Background: this is the outer sleeve of a quadcopter's outrunner motor. It turns with the magnets and drives the propeller through the bell above it. 600 a year.

- The bell and a lower ring each enter it by a 36.26 mm spigot, 2 mm long, and are bonded. Their shoulders are 20.5 mm apart and 37.5 mm in diameter.
- The magnets come on a steel ring 36.26 mm outside, 8 mm high and 0.8 mm thick, which starts 4.7 mm above the lower shoulder.
- There are 14 poles, each about 7 mm wide, with an estimated 0.65 T in the air gap. The ring alone can't carry this flux.
- Speed reaches 10,000 rpm and torque 0.24 N m.
- A fixed cover leaves a round opening of 40.6 mm.
- It meets rain and hands.

Flux sets the wall. Half of each pole's flux passes each way round: 0.65 T × 3.5 mm is 2.3 T mm. In the 0.8 mm ring alone this would need 2.8 T, far into saturation. A 0.6 mm can makes 1.4 mm of iron and brings it to about 1.6 T. Aluminium would add nothing here, so the can is mild steel.

The bore is 36.3 mm, which leaves 0.02 mm a side for adhesive, and the outside is 37.5 mm, flush with both shoulders. At 10,000 rpm the can's own mass makes only about 3 MPa of hoop stress.

It is turned from tube as a plain sleeve 20.5 mm long, so bore and outside run true. The outer edges are broken by 0.1 mm. Nickel plating and paint keep off rust, with the bore masked from the paint for the adhesive.

The part in CadQuery (millimetres):

```python
"""Motor can."""

import cadquery as cq

MOTOR_D = 37.5
CAN_H = 20.5
CAN_BORE = 36.3

result = (
    cq.Workplane("XY")
    .circle(MOTOR_D / 2)
    .extrude(CAN_H)
    .faces("<Z or >Z")
    .edges()
    .chamfer(0.1)
    .cut(cq.Workplane("XY").circle(CAN_BORE / 2).extrude(CAN_H))
)
```
